At the rear of each track, two wheels on a common hub turn the belt round. Design one wheel; all are alike. Datum: the hub's flange face, 52 mm from the belt's middle.

- Hub: flange 74 mm across, a 43.9 mm spigot standing 21 mm out from it, and four M6 threads, 16 mm deep, on a 60 mm circle.
- The belt's inner face runs on a radius of 155 mm.
- The belt's drive lugs start 26 mm outboard of the datum and stand 14 mm inward. The wheel must not touch them.
- Radial load 2.2 kN, at about 40 rpm.
- Wet sand, weed and salt water all the time; no lubrication.
- The screws go in from the outboard side.
- 48 needed a year.

Sand and salt rule out anything that needs a coating, and the speed is low. HDPE sheet needs no protection, and a router cuts the whole wheel without a mould.

The disc is 310 mm across and 20 mm thick, which leaves 6 mm to the belt's lugs. Its 44 mm bore sits on the spigot, so the screws only clamp. The load bears on the bore with 2,200 / (44 x 20) = 2.5 MPa, which is low for this plastic.

Seven 70 mm holes on a 94 mm radius let sand and water through and take out about a third of the weight. They leave a 26 mm rim and spokes 11.6 mm wide at the narrowest. Two spokes sharing the load would see about 5 MPa.

The four screw heads sink 6.5 mm into 11 mm counterbores, with 13.5 mm of plastic clamped under them.

The model, in OpenSCAD:

```openscad
// Idler wheel.

$fn = 96;
eps = 0.01;

wheel_r = 155;
idler_t = 20;
wheel_hole_r = 94;
wheel_holes = 7;
idler_hole_d = 70;
idler_hub_d = 44;
idler_screw_r = 30;
idler_screws = 4;
idler_screw_d = 6.6;
idler_sink = [11, 6.5];  // a counterbore's diameter and depth

module ring(radius, count, start = 0) {
    for (k = [0 : count - 1])
        rotate([0, 0, start + k * 360 / count])
            translate([radius, 0, 0])
                children();
}

module through_hole(d) {
    translate([0, 0, -eps])
        cylinder(d = d, h = idler_t + 2 * eps);
}

module screw_hole() {
    through_hole(idler_screw_d);
    translate([0, 0, idler_t - idler_sink[1]])
        cylinder(d = idler_sink[0], h = idler_sink[1] + eps);
}

difference() {
    cylinder(r = wheel_r, h = idler_t, $fn = 360);
    through_hole(idler_hub_d);
    ring(wheel_hole_r, wheel_holes) through_hole(idler_hole_d);
    ring(idler_screw_r, idler_screws, 45) screw_hole();
}
```
